We need the intermediate shaft of a helicopter gearbox, 40 a year. It stands upright and turns at 4,500 rpm. Measure z upward from the top face of the lower bearing.

- Bearings: 12 mm bore, 8 wide. The lower one ends at z = 0, the upper one starts at z = 110.
- Pinion: bore 16.02, from z = 5 to 38.5, with a 5 mm cross pin at z = 30.
- Roller freewheel: for a 25 mm shaft, from z = 40 to 70, with a 1 mm thrust washer of 25.1 bore beyond each end. Its rollers run directly on the shaft.
- Tail pulley: bore 16.02, from z = 71.5 to 93.5, with a 4 mm cross pin at z = 75.5.

Torque enters at the freewheel: 15.6 N m in steady running and 54 N m when the clutch slips. Nearly all of it leaves by the pinion. Teeth and belt also bend the shaft, by up to 38 N m at z = 30.

The freewheel decides the material. Its rollers need a hard track, so the shaft is turned from 16MnCr5, case-hardened, and ground on its seats.

The track is 24.99 mm in diameter and runs from z = 38.5 to 71.5. It is the thickest step, so its two ends are the shoulders for pinion and pulley. From there the shaft steps down to 16 mm and then to 12 mm at the bearings, and everything slides on from the ends. Overall it is 126 mm long.

The weak place is the pinion's pin hole. A 16 mm section less a 5 mm hole has about 804 − 5 × 16² / 6 = 591 mm³, so 54 N m gives 91 MPa of shear. In bending 189 mm³ remain, and 38 N m give 201 MPa. Neither counts the notch. The 12 mm ends carry no torque.

Undercuts at the four shoulders let the grinding wheel finish each seat right into its corner. They have a radius of 0.5 mm and cut 0.2 mm deep into both the seat and the shoulder's face. If they only touched the face, each would start 0.1 mm from its shoulder and leave a ring of full diameter in the corner, which the wheel can't reach.

CAD program (CadQuery, mm):

```python
"""Layshaft."""

import cadquery as cq

MAIN_BELT = (44, 22, 58, 25, 8)
B6001 = (12, 28, 8)
FREEWHEEL = (25, 32, 30)
LOWER_BLOCK_Z = 366
UPPER_BLOCK_Z = 476
PINION_Z = 371
PINION_PIN_Z = 396
LAY_D = 16
MAIN_BELT_Z = 420
TAIL_BELT_Z = 453
PULLEY_PIN = 11.5


def drill(d, z):
    """A cross hole's cutter, along x through the shaft's axis."""
    return cq.Workplane("YZ", origin=(0, 0, z)).circle(d / 2).extrude(20, both=True)


def turning(d, start, end, edge=0.3):
    """A turned cylinder about z, with the corners at both ends chamfered."""
    return (
        cq.Workplane("XY", origin=(0, 0, start))
        .circle(d / 2)
        .extrude(end - start)
        .edges("%CIRCLE")
        .chamfer(edge)
    )


RELIEF_DEPTH = 0.2


def reliefs(body, *corners):
    """Round undercuts at the shoulders of a hardened piece, equally deep in seat and face; a corner is (diameter, z, radius), the radius negative below its shoulder."""
    for d, z, radius in corners:
        ring = (
            cq.Workplane("XZ")
            .moveTo(d / 2 + abs(radius) - RELIEF_DEPTH, z + radius * (1 - RELIEF_DEPTH / abs(radius)))
            .circle(abs(radius))
            .revolve(360, (0, 0, 0), (0, 1, 0))
        )
        body = body.cut(ring)
    return body


LAY_SPAN = UPPER_BLOCK_Z - LOWER_BLOCK_Z
PINION_END = MAIN_BELT_Z - MAIN_BELT[3] / 2 - 3 - PINION_Z
PINION_END = MAIN_BELT_Z - MAIN_BELT[2] / 2 - 3 - PINION_Z if False else PINION_END
RACE = (PINION_Z + PINION_END - LOWER_BLOCK_Z, TAIL_BELT_Z - PULLEY_PIN - 4 - LOWER_BLOCK_Z)  # the freewheel's, between pinion and tail pulley
RACE_D = FREEWHEEL[0] - 0.01
LAYSHAFT_CORNERS = [(B6001[0], 0, -0.5), (LAY_D, RACE[0], -0.5), (LAY_D, RACE[1], 0.5), (B6001[0], LAY_SPAN, 0.5)]

shaft = (
    turning(B6001[0], -B6001[2], LAY_SPAN + B6001[2], edge=0.5)
    .union(turning(LAY_D, 0, LAY_SPAN, edge=0.5))
    .union(turning(RACE_D, *RACE, edge=0.5))
)
shaft = reliefs(shaft, *LAYSHAFT_CORNERS)
shaft = shaft.cut(drill(5, PINION_PIN_Z - LOWER_BLOCK_Z))
shaft = shaft.cut(drill(4, TAIL_BELT_Z - PULLEY_PIN - LOWER_BLOCK_Z))

result = shaft
```
